- Holds the inner bearing and the shaft seal of a driven magnetic wheel, and closes the gear case behind it.
- Measured along the wheel axis from the seal's outer face: case face at 2.5 mm, bearing (15 × 28 × 7 mm) from 5.8 mm, seal (15 × 25 × 5 mm) from 0.
- Case: bore of 42 mm, M3 threads 18 mm to either side of the axis and 17 mm above it.
- The wheel's hub turns 0.5 mm in front of the seal's face.
- Radial load on the bearing: 1.6 kN at peak pull, traction and tooth force together.
- Water, rust and grit outside; grease inside.
- The bearing slides in, already mounted on its shaft.
- Yearly need: 240.

Seal and bearing must run true to the case bore, which makes this a turned part. Spigot and bearing seat come from one chucking in 6061, then the seal's seat is turned in soft jaws and the flange's outline milled.

The spigot is 41.98 mm across in the 42 mm bore and reaches to 12.8 mm, the full width of the bearing. That leaves 7 mm of metal round the bearing, 5.8 mm at the O-ring's groove, backed by the case, to carry 1.6 kN.

An O-ring of 1.5 mm cord sits in a groove with a root of 39.7 mm. The gap of 1.15 mm squeezes it by about 23%.

The flange is 2.5 mm thick, round, with two ears for the M3 screws. A thin web between the two seats stops the bearing's outer ring.

The part in build123d (millimetres):

```python
"""Bearing carrier."""

import math
from build123d import *

CLEAR = {2: 2.2, 2.5: 2.9, 3: 3.4, 4: 4.5, 5: 5.5}
LEAD_IN = 0.4
RING_PLAY = 0.01
CARRIER_FACE = 59.5
CASE_IN = 62
INNER_BEARING_AT = 65.3
CARRIER_SCREWS = [(-18, 17), (18, 17)]
CARRIER_D, CARRIER_FLANGE_D, CARRIER_EAR_R = 42, 46, 4
CARRIER_GROOVE = (39.7, 64.5, 2)
INNER_BEARING = (15, 28, 7)
SEAL = (15, 25, 5)
DOWN, UP, OVER = (Align.CENTER, Align.CENTER, Align.MAX), (Align.CENTER, Align.CENTER, Align.MIN), Rot(180, 0, 0)


def spot(frame, x, y, z):
    """A point of a frame, in the frame's parent."""
    return tuple((frame * Pos(x, y, z)).position)


def way(frame, x, y, z):
    """A direction of a frame, in the frame's parent."""
    return tuple((Vector(spot(frame, x, y, z)) - frame.position).normalized())


def polar(r, angle):
    return r * math.cos(math.radians(angle)), r * math.sin(math.radians(angle))


def outline(corners):
    """A face through corners (x, y) or (x, y, radius)."""
    if sum(a[0] * b[1] - b[0] * a[1] for a, b in zip(corners, corners[1:] + corners[:1])) < 0:
        corners = corners[::-1]
    face = Face(Wire.make_polygon([c[:2] for c in corners]))
    for x, y, r in (c for c in corners if len(c) == 3):
        face = face.fillet_2d(r, [face.vertices().sort_by_distance((x, y, 0))[0]])
    return face


def round_hull(circles):
    """The face that a belt would enclose round circles (x, y, r), given anticlockwise."""
    pairs = list(zip(circles, circles[1:] + circles[:1]))
    normals = [math.degrees(math.atan2(b[1] - a[1], b[0] - a[0]) - math.acos((a[2] - b[2]) / math.dist(a[:2], b[:2]))) for a, b in pairs]
    rim = lambda c, angle: Vector(c[:2]) + Vector(polar(c[2], angle))
    edges = []
    for (a, b), here, after in zip(pairs, normals, normals[1:] + normals[:1]):
        edges.append(Edge.make_line(rim(a, here), rim(b, here)))
        edges.append(Edge.make_three_point_arc(rim(b, here), rim(b, here + (after - here) % 360 / 2), rim(b, after)))
    return Face(Wire(edges))


def slab(face, low, high, mode=Mode.ADD, frame=Location()):
    """Extrudes a face from z = low to z = high of a frame."""
    extrude(frame * Pos(0, 0, low) * face, high - low, dir=way(frame, 0, 0, 1), mode=mode)


def turned(profile, mode=Mode.ADD):
    """Revolves corners (r, z) about z."""
    revolve(Plane.XZ * outline(profile), Axis.Z, mode=mode)


def under(points, z, frame=Location()):
    """Places on the plane z of a frame, for holes that go up from there."""
    return Locations(*[frame * Pos(x, y, z) * OVER for x, y in points])


def bore(d, depth, lead=0):
    Cylinder(d / 2, depth, align=DOWN, mode=Mode.SUBTRACT)
    if lead:
        Cone(d / 2, d / 2 + lead, lead, align=DOWN, mode=Mode.SUBTRACT)


def ring(inside, outside, height):
    with BuildPart() as piece:
        Cylinder(outside / 2, height, align=UP)
        Cylinder(inside / 2, height, align=UP, mode=Mode.SUBTRACT)
    return piece.part


def carrier_outline():
    flange, (left, right) = (0, 0, CARRIER_FLANGE_D / 2), ((x, y, CARRIER_EAR_R) for x, y in CARRIER_SCREWS)
    return round_hull([flange, right, flange, left])


def carrier_profile():
    """The spigot, from the wheel's side inward, and the seats of bearing and seal, from there back out."""
    flange, end, r = CASE_IN - CARRIER_FACE, INNER_BEARING_AT + INNER_BEARING[2] - CARRIER_FACE, CARRIER_D / 2 - 0.01
    outside = [(r, flange), (r, end - 0.8), (r - 0.4, end)]
    seat, web = (INNER_BEARING[1] + RING_PLAY) / 2, INNER_BEARING_AT - CARRIER_FACE
    inside = [(seat + LEAD_IN, end), (seat, end - LEAD_IN), (seat, web), (SEAL[1] / 2 - 1, web), (SEAL[1] / 2 - 1, SEAL[2]), (SEAL[1] / 2, SEAL[2]), (SEAL[1] / 2, LEAD_IN), (SEAL[1] / 2 + LEAD_IN, 0)]
    return outside, inside


outside, inside = carrier_profile()
root, station, width = CARRIER_GROOVE
with BuildPart() as carrier:
    slab(carrier_outline(), 0, outside[0][1])
    turned([(0, outside[0][1]), *outside, (0, outside[-1][1])])
    turned([(0, inside[0][1]), *inside, (0, 0)], Mode.SUBTRACT)
    add(Pos(0, 0, station - CARRIER_FACE) * ring(root, CARRIER_D + 1, width), mode=Mode.SUBTRACT)
    with under(CARRIER_SCREWS, 0):
        bore(CLEAR[3], outside[0][1])

result = carrier.part
```
